Back plate of a gantry carriage that carries a lifting mast; 20 a year. Datum: mast axis (u), beam centre (v), mm.

Beam side: four guide blocks, 100 wide, at u −280/85, v ±100, M10 on 62 by 82; lift drive, M12 at u ±192, v 305/525, its 125 neck passing at (−20, 415); shelf edge at v 227.5, u −610 to 160.

Mast side: 24 thick cheeks at u ±170.5, v −220 to 286; travel drive, M10 at u −380/−215, v −122/94, its 70 pinion passing at (−360, −14); post, M8 at (280, 175/300), cables at (280, 245); bracket, M8 at (−570/−480, 185).

Oiler axles, M10: (−100, −8), (−14, 305). Push blocks, M6: (−320/−280, −160), (−233, 395/435).

Both drives slide ±3. Buffers, 63 across, push 19 kN each at u −440 and 220, v ±100. Weight 11 kN, 7.6 of it 186 in front. If the mast overruns downward, two buffers of its own push the cheeks down with 31 kN each, also 186 in front. With the travel buffers pressed 44 mm, the column caps, top at v −170, reach in to u −416 and 196.

Guide blocks bolt to one face and the mast's cheeks to the other, so the faces must be flat and parallel. I cut S235 plate from 25 mm, grind both faces to 24 and drill it in a jig.

Screws go in from both sides: block and shelf screws are sunk in the mast face, cheek screws in the beam face. A round dowel hole and a short slot place each cheek. Four 10 mm pins rest on the upper blocks, so the 11 kN doesn't hang on screw friction; the two pins nearer the mast take three quarters of it, about 54 MPa each in shear. When the mast lands on its buffers, 62 kN comes down besides the carriage's own 3.4, and about 50 kN of that falls on the same side. The pins alone would see 320 MPa, so there the screws must help: eight M10 of grade 8.8, tightened to 27 kN each, hold 26 kN at a friction of 0.12. That leaves 12 kN a pin, about 155 MPa, which plain drawn steel bears.

The buffers meet the plate's own edges at u −440 and 220, where thrust runs straight into the plate. Each seat has a tapped M8 hole for a striker. Above v 150 the plate widens again into wings that pass over the buffers with 18 mm to spare, and carry the shelf, post and bracket. The lower corners are cut back to v −165, which clears the column caps by 5 mm.

The drives' openings are 145 and 90 mm, about 10 mm a side round neck and pinion, which covers the slide.

The part in build123d (millimetres):

```python
"""Near carriage plate."""

from functools import cache
from math import pi
from types import SimpleNamespace
from build123d import *

CUT = Mode.SUBTRACT
ON_END = (Align.CENTER, Align.CENTER, Align.MIN)


def grid(xs, ys):
    return [(x, y) for x in xs for y in ys]


def pair(half, middle=0):
    return (middle - half, middle + half)


def row(count, pitch, middle=0):
    return [middle + (k - (count - 1) / 2) * pitch for k in range(count)]


def shifted(points, by):
    return [(x + by[0], y + by[1]) for x, y in points]


CLEAR = {5: 5.5, 6: 6.6, 8: 9, 10: 11, 12: 13.5, 16: 17.5, 20: 22, 24: 26}
COUNTERBORE = {8: (15, 9), 10: (18, 11), 12: (20, 13)}
DOWEL = 10
DOWEL_HOLE = 18
COLUMN_TOP = 2590
CAP_T = 20
SEAT_T = 20
BEAM = 300
BEAM_Z = COLUMN_TOP + CAP_T + SEAT_T + BEAM / 2
GUIDE_35 = SimpleNamespace(rail_w=34, rail_h=29, height=48, under=7.5, width=100, length=112, body=80, flange=18, holes=grid(pair(31), pair(41)))
GUIDE_30 = SimpleNamespace(rail_w=28, rail_h=26, height=42, under=6, width=90, length=97, body=70, flange=16, holes=grid(pair(26), pair(36)))
DATUM_PINS = pair(15)
TOOTH_PITCH = 10
PINION_TEETH, FELT_TEETH = 20, 16
PINION_R, FELT_R = PINION_TEETH * TOOTH_PITCH / (2 * pi), FELT_TEETH * TOOTH_PITCH / (2 * pi)
STRIKER_HOLE = 21
TRAVEL_RAILS_V = pair(100)
PLATE_T = 24  # ground from 25
STRIKERS_U, WING_V = (-440, 220), 150  # the plate's edges that meet the buffers, under wings that pass over the stops
PLATE_OUTLINE = [(-595, WING_V), (STRIKERS_U[0], WING_V), (STRIKERS_U[0], -165), (-400, -165), (-385, -180), (165, -180), (180, -165), (STRIKERS_U[1], -165),
                 (STRIKERS_U[1], WING_V), (330, WING_V), (330, 330), (250, 330), (250, 570), (-250, 570), (-250, 245), (-595, 245)]
TRAVEL_BLOCKS_U = (-280, 85)
TRAVEL_BLOCKS = grid(TRAVEL_BLOCKS_U, TRAVEL_RAILS_V)
TRAVEL_PINION, TRAVEL_PINION_WAY = (-360, -14), 90
TRAVEL_FELT = (TRAVEL_PINION[0] + 26 * TOOTH_PITCH, TRAVEL_PINION[1] + PINION_R - FELT_R)
MAST = 200
MAST_PAD_T = 14
LIFT_PINION, LIFT_PINION_WAY = (-20, 415), 145
LIFT_FELT = (LIFT_PINION[0] + PINION_R - FELT_R, LIFT_PINION[1] - 11 * TOOTH_PITCH)
SHIM_T = 2.5
CHEEK_U = MAST / 2 + MAST_PAD_T + GUIDE_30.height + SHIM_T + PLATE_T / 2
CHEEK_SCREWS_V = (-140, -50, 70, 190)
CHEEK_DOWELS_V = (-95, 130)
TRAVEL_MOTOR = SimpleNamespace(side=130, pilot=110, circle=145, screw=8, flange=12, length=180, cap=(90, 45), shaft=(22, 55), key=(6, 2.5),
                               bearing=(30, 62, 16), rotor=66, stator=(35, 135), brake=None, socket_z=150, socket_way=1,
                               torque=(4.8, 14.3), rpm=3000)
TRAVEL_GEAR = SimpleNamespace(centres=75, ratio=10, efficiency=0.85, near=86, far=119, length=174, width=120, cover=140, cover_t=14, pilot=95, circle=115, screw=8,
                              bore=28, key=(8, 7, 4, 63), worm=20, bearing=(45, 75, 20), seal=(45, 62, 8), worm_bearing=(25, 52, 15),
                              worm_seal=(25, 42, 7), thrust=45, tail=-75, coupling=50, top=175, motor=TRAVEL_MOTOR,
                              collar=40, end_screw=10, end_washer=(42, 6), support=None)
NECK_D = 125
TRAVEL_ADJUSTER = SimpleNamespace(x=(-80, 165), half=128, bore=TRAVEL_GEAR.pilot, screws=grid((-20, 145), pair(108)), fixture=grid((-60, 95), pair(108)), screw=10, slant=90)
LIFT_ADJUSTER = SimpleNamespace(x=(-195, 235), half=150, bore=NECK_D, screws=grid((-172, 212), pair(110)), fixture=grid((-172, 212), pair(60)), screw=12, slant=0)
PUSH_L = 20
PUSH_GAP = 8
PUSH_SCREWS = pair(20)
TRAVEL_PUSH = (TRAVEL_PINION[0] + 60, TRAVEL_PINION[1] - TRAVEL_ADJUSTER.half - PUSH_GAP - PUSH_L / 2)
LIFT_PUSH = (LIFT_PINION[0] + LIFT_ADJUSTER.x[0] - PUSH_GAP - PUSH_L / 2, LIFT_PINION[1])
SHELF_T, SHELF_Z = 15, 3000
SHELF_V = SHELF_Z + SHELF_T / 2 - BEAM_Z
SHELF_SCREWS_U = row(5, 170, -230)
STANDOFF_AT = (-525, 185)
STANDOFF_SCREWS = grid(pair(45), [0])
POST_U = 280
POST_SCREWS_V = (175, 300)
POST_WAY = 36
POST_WAY_V = 245


def holes(d, points):
    """Round holes in the sketch that is open."""
    with Locations(*points):
        Circle(d / 2, mode=CUT)


def bores(d, depth, points, into):
    """Round holes in the part that is open, from the given points along a direction."""
    with Locations(*(Plane(p, z_dir=into) for p in points)):
        Cylinder(d / 2, depth, align=ON_END, mode=CUT)


BLOCK_SCREWS = [p for at in TRAVEL_BLOCKS for p in shifted(GUIDE_35.holes, at)]
SHELF_SCREWS = [(u, SHELF_V) for u in SHELF_SCREWS_U]
CHEEK_SCREWS = grid(pair(CHEEK_U), CHEEK_SCREWS_V)
CHEEK_DOWELS, CHEEK_SLOTS = (grid(pair(CHEEK_U), [v]) for v in CHEEK_DOWELS_V)
DOWEL_SLIDE = 2  # a cheek's upper dowel stands in a slot that points at the lower one
POST_SCREWS = [(POST_U, v) for v in POST_SCREWS_V]
MANIFOLD_FIXING = shifted(STANDOFF_SCREWS, STANDOFF_AT)
PUSH_FIXING = [(TRAVEL_PUSH[0] + u, TRAVEL_PUSH[1]) for u in PUSH_SCREWS] + [(LIFT_PUSH[0], LIFT_PUSH[1] + v) for v in PUSH_SCREWS]
PLATE_PINS = [(u + along, TRAVEL_RAILS_V[1] + (GUIDE_35.width + DOWEL) / 2) for u in TRAVEL_BLOCKS_U for along in DATUM_PINS]  # it hangs by them on the upper blocks


@cache
def make_near_carriage_plate():
    """x is u and y is v; +z faces the beam."""
    with BuildPart() as part:
        with BuildSketch() as outline:
            Polygon(*PLATE_OUTLINE, align=None)
            fillet(outline.vertices(), 15)
            holes(TRAVEL_PINION_WAY, [TRAVEL_PINION])
            holes(LIFT_PINION_WAY, [LIFT_PINION])
            holes(POST_WAY, [(POST_U, POST_WAY_V)])
            holes(12, shifted(LIFT_ADJUSTER.screws, LIFT_PINION))
            holes(10, shifted(TRAVEL_ADJUSTER.screws, TRAVEL_PINION) + [TRAVEL_FELT, LIFT_FELT])
            holes(8, POST_SCREWS + MANIFOLD_FIXING)
            holes(6, PUSH_FIXING)
        extrude(amount=PLATE_T / 2, both=True)
        for side, points in ((-1, CHEEK_DOWELS), (1, PLATE_PINS)):
            bores(DOWEL, DOWEL_HOLE, [(u, v, side * PLATE_T / 2) for u, v in points], (0, 0, -side))
        with BuildSketch(Plane.XY.offset(-PLATE_T / 2)), Locations(*CHEEK_SLOTS):
            SlotCenterToCenter(DOWEL_SLIDE, DOWEL, rotation=90)
        extrude(amount=DOWEL_HOLE, mode=CUT)
        for side, u in zip((-1, 1), STRIKERS_U):
            bores(8, STRIKER_HOLE, [(u, v, 0) for v in TRAVEL_RAILS_V], (-side, 0, 0))
        for side, d, points in ((-1, 10, BLOCK_SCREWS), (-1, 8, SHELF_SCREWS), (1, 12, CHEEK_SCREWS)):
            with Locations(*(Plane((u, v, side * PLATE_T / 2), z_dir=(0, 0, side)) for u, v in points)):
                CounterBoreHole(CLEAR[d] / 2, COUNTERBORE[d][0] / 2, COUNTERBORE[d][1], PLATE_T)
    return part.part


result = make_near_carriage_plate()
```
